Lift for a beginner's quadcopter: this blade works in pairs on the rotors that turn clockwise seen from above. Each rotor must lift 0.26 N in hover at 6,200 rpm on 2.5 mN m, and up to 0.47 N at about 8,400 rpm.

Origin on the blade's pivot, x toward the tip. The rotor's axis is at x −6.5. The pivot is a 2.4 mm post between two flat plates 2.2 mm apart, and a 5.4 mm boss stands round the rotor's axis. The blade swings freely, is thrown out by spin, and folds back by up to 113° for packing. The plates' ends are rounded, 3.3 mm beyond the pivot.

The tip may reach 60 mm from the rotor's axis: beside a rear rotor the body begins at 61 mm, at the blade's height. The rear arms run under their rotors; an arm's top is highest 48 mm from the rotor's axis, 5.2 mm below the middle of the gap between the plates. Beginners will hit walls and furniture with it. With two such rotors per aircraft, we need 800,000 a year.

Walls and furniture decide the material: polypropylene bends where a stiffer plastic would snap, and it moulds well in thin sections. The shape is injection moulded between two curved faces.

The tip lies 47.5 mm from the pivot, which makes a 108 mm rotor. A large disc keeps hover power low. The chord widens quickly to about 14 mm, 22 mm from the rotor's axis, and narrows to 7 mm at the tip. The pitch falls from 24° to 17° over that length, since the tip moves faster. Sections are cambered and about 1 mm thick, with a round nose and a 0.3 mm trailing edge that the mould can still fill.

The eye is 6.4 mm across and 2 mm thick, which leaves 0.2 mm between the plates. Its 2.6 mm hole turns freely on the post. At about 0.4 g the blade pulls some 8 N at full speed; over (6.4 − 2.6) × 2 = 7.6 mm² of eye that is 1 MPa.

The part in build123d (millimetres):

```python
"""Blade B."""

import math
from build123d import *

PLAY = 0.2  # between moulded pieces that run or slide
PIVOT_X = 6.5
PIVOT_D = 2.4
EYE_D = 6.4
EYE_T = 2
BLADE_ROOT, BLADE_STEP = 8.5, 4.55
BLADE = [  # at even steps from root to tip: leading edge y and z, trailing edge y and z, thickness, camber
    (2.1, 0, -2.1, 0, 1.7, 0), (4.7, 0.5, -3.2, -2, 1.4, 0.3), (6.5, 0.6, -5.3, -4.5, 1.1, 0.6), (6.7, 0.5, -6, -5.2, 1, 0.7),
    (6.3, 0.4, -5.7, -4.9, 1, 0.7), (5.8, 0.25, -5.3, -4.5, 1, 0.6), (5.3, 0.1, -4.9, -4.1, 0.95, 0.55), (4.8, -0.05, -4.5, -3.7, 0.95, 0.5),
    (4.3, -0.2, -4.1, -3.3, 0.9, 0.45), (3.8, -0.35, -3.7, -2.9, 0.9, 0.4), (3.3, -0.5, -3.3, -2.5, 0.9, 0.3)]
AEROFOIL = [(0.03, 0.65), (0.12, 0.95), (0.4, 1), (0.75, 0.92), (0.9, 0.8)]  # part of the chord, part of the thickness; the nose is round
TRAILING_EDGE = 0.3
SHANK_L, SHANK_W = 7.5, 4.6
CONING = 1  # degrees: the tips droop at rest and must still pass over the rear arms


def tan(degrees):
    return math.tan(math.radians(degrees))


def blade_point(k, part, over=0):
    """The point of section k at that part of its chord, `over` its camber line."""
    lead_y, lead_z, trail_y, trail_z, _, camber = BLADE[k]
    z = lead_z + part * (trail_z - lead_z) + 4 * camber * part * (1 - part) + k * BLADE_STEP * tan(CONING)
    return Vector(BLADE_ROOT + k * BLADE_STEP - PIVOT_X, lead_y + part * (trail_y - lead_y), z + over)


def make_blade_a():
    """Turns anticlockwise seen from above; the origin is its pivot."""
    def section(k):
        heights = [*((part, share * BLADE[k][4] / 2) for part, share in AEROFOIL), (1, TRAILING_EDGE / 2 * (1 if k else 3))]
        stations = [*((part, -over) for part, over in reversed(heights)), (0, 0), *heights]
        points = [blade_point(k, *station) for station in stations]
        return Wire([Edge.make_spline(points, parameters=[1 + math.copysign(math.sqrt(part), over) for part, over in stations]), Edge.make_line(points[-1], points[0])])

    with BuildPart() as blade:
        add(Solid.make_loft([section(k) for k in range(len(BLADE))]))
        with BuildSketch():
            Circle(EYE_D / 2)
            SlotOverall(SHANK_L, SHANK_W, align=(Align.MIN, Align.CENTER))
        extrude(amount=EYE_T / 2, both=True)
        Hole((PIVOT_D + PLAY) / 2)
    return blade.part


shape = make_blade_a()
hand = -1

result = shape if hand > 0 else shape.mirror(Plane.XZ)
```
